Upper half of a drone's folding arm. Datum: rotor axis, x outboard, z up from the arm's underside.

- Hinge post: 4.4 mm diameter at (-76, -7), between body faces at z 3.7 and 11.15. Body stops bear on the root's flanks, 5.6 mm from its centre line.
- Detent: a sprung nose of 0.7 mm radius, above z 7.7. Its centre seats 5.7 mm from the hinge, at -93.6° and 159.4° from +x.
- Motor: 8.5 × 20 mm along x, axis z 6.2, front at x -10.3; needs cooling. Two 0.8 mm leads leave at the hinge.
- Bush: 4 mm diameter, flange seat at z 11.6, body upward. A 16.4 mm gear turns below it, and a 3.9 mm propeller neck above z 14.7.
- Lower half: meets at z 3.8; 1.4 mm screws from below at (-10.6, ±6.5) and (-40, 0).
- Guard catch: needs a ledge at z 7.6, ending at x 12.
- Thrust: 0.6 N upward.
- 200,000 a year.

Thrust puts 0.6 N × 76 mm = 46 N mm on the hinge, so the arm is a deep, closed-top channel: 11.2 mm wide, 8.9 mm high, with 1 mm walls. ABS, injection moulded, forms the channel, bearing seat and knuckle in one piece, all open toward the lower half.

Two ribs are cut to the motor's radius and two more stop its ends. Six slots in the roof let heat out over the can. The bush presses into six flats that crush locally, so the seat doesn't stretch. A 6.8 mm well above it clears the propeller's neck. The round pod has a skirt with a sharp top edge at z 7.6 for the guard's catch.

Toward the hinge the flanks thicken to 1.7 mm, with cross ribs notched for the leads. The knuckle has a 4.6 mm bore, a window for the leads and two notches. Their 45° flanks turn the detent's push into a torque that holds the arm on its stop.

CAD program (build123d, mm):

```python
"""Arm B."""

import functools
import math
from build123d import *

WALL = 1.0
RIB = 1.1
DRAFT = 1.0
RIB_DRAFT = 0.6
PLAY = 0.1  # a side, between mouldings
PRESS = 0.04
CRUSH = 0.09
CRUSH_RELIEF = 0.06
SMALL_PILOT = 1.1
SMALL_BOSS = 2.9
SMALL_L = 5
TIP_ROOM = 0.7  # under a screw's tip
FRONT_FOLD = 107
KNUCKLE = (-76, 7)
KINK_X = -65.2
ARM_W, ARM_SPLIT, ARM_TOP, ROOT_TOP, ARM_EDGE, ROOT_EDGE = 11.2, 3.8, 12.7, 11.1, 1.9, 0.6
FLARE = ((-12.5, 20), (-4, 8.2))  # corner x and radius; end inside the pod
STEP_AT, STEP_SKEW, STEP_RUN = -56.5, 46, 4.5  # the slanted step down to the root
POD_R, POD_TOP, POD_EDGE = 9.6, 15.4, 3.4
SKIRT_X, SKIRT_R, SKIRT_TOP = 3.1, 8.9, 7.6
POD_RIB, POD_RIB_D, POD_RIB_TOP = (8.1, 4.9), 3, 11.6
WELL_D, WELL_Z = 6.8, 14.3
ARM_VENTS, ARM_VENT_Y, ARM_VENT_W = ((-14.9, -11.4), (-20.4, -16.2), (-26.3, -21.9)), 2.1, 1.5
ARM_SCREWS = ((-10.6, 6.5), (-10.6, -6.5), (-40, 0))
ARM_BOSS_TOP = 11
POST_D = 4.4
SLEEVE_D = 6.9
ROOT_WALL, ROOT_END, ROOT_RIBS, ROOT_RIB_Z, LEAD_WAY = 1.7, -47, (-62.6, -55), 5, (1.8, 7.2)  # the root's stiffening
STOP_AT, STOP_RIB = 8.3, 2  # from the knuckle to where the folded arm meets its stop
NOTCH_RIM, NOTCH_FLOOR, NOTCH_FLANK, NOTCH_W, NOTCH_Z = 5.5, 4.85, 45, 1.3, 7.6  # detent notches in the knuckle: radii, flank angle, floor's width, foot
LEAD_WINDOW_W = 6
LEAD_WINDOW_TOP = 6.9
MOTOR_D = 8.5
MOTOR_L = 20
MOTOR_X, MOTOR_Z = -10.3, 6.2
SADDLES = (-15.55, -28)
BUSH_D = 4
BUSH_FLANGE = 0.5
BUSH_SEAT_D = 6
UPPER_BUSH_Z = 11.1
NOSE_R = 0.7
NOSE_IN = 0.5


def tan(degrees):
    return math.tan(math.radians(degrees))


def polar(r, degrees, about=(0, 0)):
    return about[0] + r * math.cos(math.radians(degrees)), about[1] + r * math.sin(math.radians(degrees))


def outline(points, soft=False):
    """A face through corners (x, y) or (x, y, radius); soft corners are blends for lofting."""
    runs = []
    for k, p in enumerate(points):
        here, back, on = (Vector(*points[i % len(points)][:2]) for i in (k, k - 1, k + 1))
        if len(p) < 3 or not p[2]:
            runs.append([here])
            continue
        a, b = (back - here).normalized(), (on - here).normalized()
        half = math.acos(a.dot(b)) / 2
        reach = p[2] / math.tan(half)
        runs.append([here + a * reach, here + (a + b).normalized() * (p[2] / math.sin(half) - p[2]), here + b * reach])
    edges = []
    for p, run, following in zip(points, runs, runs[1:] + runs[:1]):
        if len(run) == 3:
            edges.append(Edge.make_bezier(run[0], Vector(*p[:2]), run[2]) if soft else Edge.make_three_point_arc(*run))
        if (run[-1] - following[0]).length > 1e-6:
            edges.append(Edge.make_line(run[-1], following[0]))
    return Face(Wire(edges))


def oblong(x0, x1, y0, y1, r=0):
    return outline([(x0, y0, r), (x1, y0, r), (x1, y1, r), (x0, y1, r)])


def disc(x, y, d):
    return Face(Wire.make_circle(d / 2, Plane((x, y, 0))))


def prism(face, z0, z1, draft=DRAFT, on=Plane.XY):
    """The face at z0, extruded to z1 and narrowing on its way."""
    way = Vector(0, 0, z1 - z0)
    solid = Solid.extrude(Pos(0, 0, z0) * face, way)
    if draft:
        sides = [f for f in solid.faces() if abs(f.normal_at().Z) < 0.5]
        solid = solid.draft(sides, Plane((0, 0, z0), z_dir=way), draft)
    return on * solid


def cone(x, y, z0, z1, d0, d1, on=Plane.XY):
    at = Plane((x, y, z0), z_dir=(0, 0, z1 - z0))
    return on * (Solid.make_cylinder(d0 / 2, abs(z1 - z0), at) if d0 == d1 else Solid.make_cone(d0 / 2, d1 / 2, abs(z1 - z0), at))


def pin(x, y, z0, z1, d, on=Plane.XY):
    return cone(x, y, z0, z1, d, d, on)


def boss(x, y, root, tip, d, on=Plane.XY):
    """A drafted post or core pin, d across at its tip."""
    return cone(x, y, root, tip, d + 2 * abs(tip - root) * tan(RIB_DRAFT), d, on)


def rib(x0, x1, y0, y1, root, tip, on=Plane.XY):
    """A drafted rib, of that size at its tip."""
    return prism(oblong(x0, x1, y0, y1), tip, root, -RIB_DRAFT, on)


def slab(x0, x1, y0, y1, z0, z1):
    return Solid.make_box(abs(x1 - x0), abs(y1 - y0), abs(z1 - z0), Plane((min(x0, x1), min(y0, y1), min(z0, z1))))


def pilot(x, y, mouth, floor, d, on=Plane.XY):
    """A hole for a screw, shaft or bush, with its lead-in."""
    lead = math.copysign(0.3, floor - mouth)
    return cone(x, y, mouth, mouth + lead, d + 0.4, d, on).fuse(pin(x, y, mouth + lead, floor, d, on))


def crush_seat(mouth, floor, d, flats=6):
    """A press seat on the z axis: only its flats grip, and they crush into the relief between them instead of stretching the hub."""
    lead = math.copysign(0.3, floor - mouth)
    polygon = outline([polar((d - CRUSH) / 2 / math.cos(math.pi / flats), 360 * (k + 0.5) / flats) for k in range(flats)])
    return cone(0, 0, mouth, mouth + lead, d + 0.4, d - CRUSH - 0.02).fuse(prism(polygon & disc(0, 0, d + CRUSH_RELIEF), mouth, floor, 0))


def cut(*solids):
    add(list(solids), mode=Mode.SUBTRACT)


def eased(solid, radius, end=-1, axis=Axis.Z):
    """The solid with the edges of one end rounded."""
    return solid.fillet(radius, solid.faces().sort_by(axis)[end].edges())


FRONT = Plane.XZ  # sketches in x and z; its own z is -y
SIDE = Plane.YZ  # sketches in y and z; its own z is x
KINK = math.degrees(math.atan2(KNUCKLE[1], KINK_X - KNUCKLE[0]))
KNUCKLE_END = 180 - KINK
MOTOR_BACK = MOTOR_X - MOTOR_L
NOSE_SEAT = NOTCH_RIM - NOSE_IN + NOSE_R  # from the hinge to the middle of a seated nose


def arm_plan(wall=0):
    half = ARM_W / 2 - wall
    mitre = half * tan(KINK / 2)
    (flare_x, flare_r), (end_x, end_y) = FLARE
    tip = [(*polar(half * math.sqrt(2), KNUCKLE_END + turn, KNUCKLE), half) for turn in (45, -45)]
    return outline([(end_x, wall - end_y), (flare_x, -half, flare_r), (KINK_X - mitre, -half, 14 - wall), *tip,
                    (KINK_X + mitre, half, 2 + wall), (flare_x, half, flare_r), (end_x, end_y - wall)])


def root_step(wall=0):
    """What lies over the arm's root, inboard of its slanted step."""
    low, high = ROOT_TOP - wall, ARM_TOP - wall
    wedge = outline([(-40, low), (0, low), (2 * STEP_RUN, 2 * high - low), (-40, 2 * high - low)])
    return Pos(STEP_AT, 0) * Rot(0, 0, -STEP_SKEW) * prism(wedge, -30, 30, 0, FRONT)


def root_edge():
    """The bevel along the root's upper edge, as far as the step."""
    bevelled = prism(arm_plan(), ARM_SPLIT, ROOT_TOP)
    bevelled = bevelled.chamfer(ROOT_EDGE, None, bevelled.faces().sort_by(Axis.Z)[-1].edges())
    inboard = Pos(STEP_AT, 0) * Rot(0, 0, -STEP_SKEW) * slab(-40, 0, -30, 30, ROOT_TOP - ROOT_EDGE, ARM_TOP)
    return inboard.cut(bevelled)


def detent_notch():
    """One of the knuckle's two notches, on the x axis. The seated nose bears on its near flank, and so turns the arm against its stop."""
    x, y = polar(NOSE_R, 180 + NOTCH_FLANK, (NOSE_SEAT, 0))
    near = [(r, y - (r - x) / tan(NOTCH_FLANK)) for r in (NOTCH_FLOOR, ARM_W / 2 + 0.5)]
    far = [(NOTCH_FLOOR - 0.1, near[0][1] + NOTCH_W), (ARM_W / 2 + 0.5, near[0][1] + NOTCH_W + 1.8)]
    return prism(outline([*near, *far[::-1]]), NOTCH_Z, ROOT_TOP + 1, -RIB_DRAFT)


def motor_bed():
    return pin(0, MOTOR_Z, MOTOR_BACK - 0.1, MOTOR_X + 0.1, MOTOR_D - PRESS, SIDE)


def pod_dome(wall=0):
    return eased(boss(0, 0, ARM_SPLIT, POD_TOP - wall, 2 * (POD_R - wall - (POD_TOP - ARM_SPLIT - wall) * tan(RIB_DRAFT))), POD_EDGE - wall)


def root_zone(wall):
    """The room in the arm's root, inside that wall."""
    return prism(arm_plan(wall), ARM_SPLIT, ARM_TOP) & slab(KNUCKLE[0] - ARM_W, ROOT_END, -20, 20, 0, 20)


def root_ribs():
    """Thick flanks from the knuckle to the cover, and cross ribs with a notch for the leads."""
    knuckle, way = Pos(*KNUCKLE) * Rot(0, 0, KNUCKLE_END), LEAD_WAY[0]
    flanks = slab(KNUCKLE[0] - ARM_W, ROOT_END, -20, 20, 0, 20).cut(root_zone(ROOT_WALL), knuckle * slab(-4, ARM_W, -ARM_W, ARM_W, 0, 20))
    tie = lambda x, t: rib(x - t / 2, x + t / 2, -ARM_W, ARM_W, ARM_TOP, ROOT_RIB_Z).cut(rib(x - t, x + t, -ARM_W - 1, -way, 0, LEAD_WAY[1]))
    spine = knuckle * rib(-STOP_AT, -POST_D / 2 - 0.3, -STOP_RIB / 2, STOP_RIB / 2, ARM_TOP, ROOT_RIB_Z)
    return [flanks, spine, knuckle * Rot(0, 0, 180) * tie(STOP_AT, STOP_RIB), *(tie(x, RIB) for x in ROOT_RIBS)]


def lead_window():
    window = prism(oblong(2.8, ARM_W, -LEAD_WINDOW_W / 2, LEAD_WINDOW_W / 2), ARM_SPLIT, LEAD_WINDOW_TOP, 3).cut(pin(0, 0, 0, ROOT_TOP, SLEEVE_D + 0.6))
    return Pos(*KNUCKLE) * Rot(0, 0, KNUCKLE_END) * window


@functools.cache
def make_arm_a():
    """Upper shell of the front left and rear right arm, with gear cap and hinge knuckle."""
    roof, inside = ARM_TOP - WALL, ARM_W / 2 - WALL / 2
    with BuildPart() as arm:
        add(eased(prism(arm_plan(), ARM_SPLIT, ARM_TOP), ARM_EDGE).cut(root_step()).cut(root_edge()))
        add([pod_dome(), prism(disc(SKIRT_X, 0, 2 * SKIRT_R), ARM_SPLIT, SKIRT_TOP)])  # the skirt's edge is sharp, for the guard's barb
        add([eased(boss(POD_RIB[0], s * POD_RIB[1], SKIRT_TOP - 0.5, POD_RIB_TOP, POD_RIB_D), 0.6) for s in (1, -1)])
        saddles = [rib(x - RIB / 2, x + RIB / 2, -ARM_W, ARM_W, ARM_TOP, MOTOR_Z) for x in SADDLES]  # for the motor
        cut(eased(prism(arm_plan(WALL), ARM_SPLIT, roof), ARM_EDGE - WALL).cut(root_step(WALL), *saddles, *root_ribs()))
        cut(pod_dome(WALL), prism(disc(SKIRT_X, 0, 2 * (SKIRT_R - WALL)), ARM_SPLIT, SKIRT_TOP - WALL))
        # Well for the hub's neck, and the seat of the upper bush
        seat = UPPER_BUSH_Z + BUSH_FLANGE
        add([boss(0, 0, POD_TOP - 0.5, WELL_Z - WALL, WELL_D + 2 * RIB), boss(0, 0, WELL_Z, seat, BUSH_SEAT_D)])
        cut(boss(0, 0, POD_TOP + 1, WELL_Z, WELL_D), crush_seat(seat, WELL_Z + 0.5, BUSH_D))
        # The motor's end stops
        add([rib(x, x + RIB, -3, 3, roof + 0.3, MOTOR_Z + 2.7) for x in (MOTOR_X + PLAY, MOTOR_BACK - PLAY - RIB)])
        cut(motor_bed())
        add([eased(boss(x, y, ARM_SPLIT, ARM_BOSS_TOP, SMALL_BOSS), 1.3) if y else boss(x, y, roof + 0.3, ARM_SPLIT, SMALL_BOSS) for x, y in ARM_SCREWS])
        cut(*[pilot(x, y, ARM_SPLIT, ARM_SPLIT - WALL + SMALL_L + TIP_ROOM, SMALL_PILOT) for x, y in ARM_SCREWS])
        cut(*[prism(oblong(x0, x1, s * ARM_VENT_Y - ARM_VENT_W / 2, s * ARM_VENT_Y + ARM_VENT_W / 2, 0.5), roof - 0.2, ARM_TOP + 1, -3)
              for x0, x1 in ARM_VENTS for s in (1, -1)])
        # Knuckle: sleeve, detent notches with ribs behind them, window for the leads
        knuckle = Pos(*KNUCKLE) * Rot(0, 0, KNUCKLE_END)
        add(boss(*KNUCKLE, ROOT_TOP - 0.5, ARM_SPLIT, SLEEVE_D))
        backing = rib(POST_D / 2 + 0.3, inside - 0.5, -1.4, 1.9, ROOT_TOP - 0.7, LEAD_WINDOW_TOP - 0.1)
        for shape, mode in ((backing, Mode.ADD), (detent_notch(), Mode.SUBTRACT)):
            shape = Rot(0, 0, FRONT_FOLD / 2) * shape
            add([knuckle * shape, knuckle * shape.mirror(Plane.XZ)], mode=mode)
        bore = POST_D + 2 * PLAY
        cut(lead_window(), boss(*KNUCKLE, ROOT_TOP, ARM_SPLIT, bore), *[cone(*KNUCKLE, z, z + lead, bore + 0.6, bore - 0.1) for z, lead in ((ROOT_TOP, -0.4), (ARM_SPLIT, 0.4))])
    return arm.part


with BuildPart() as arm:
    add(make_arm_a().mirror(Plane.XZ))

result = arm.part
```
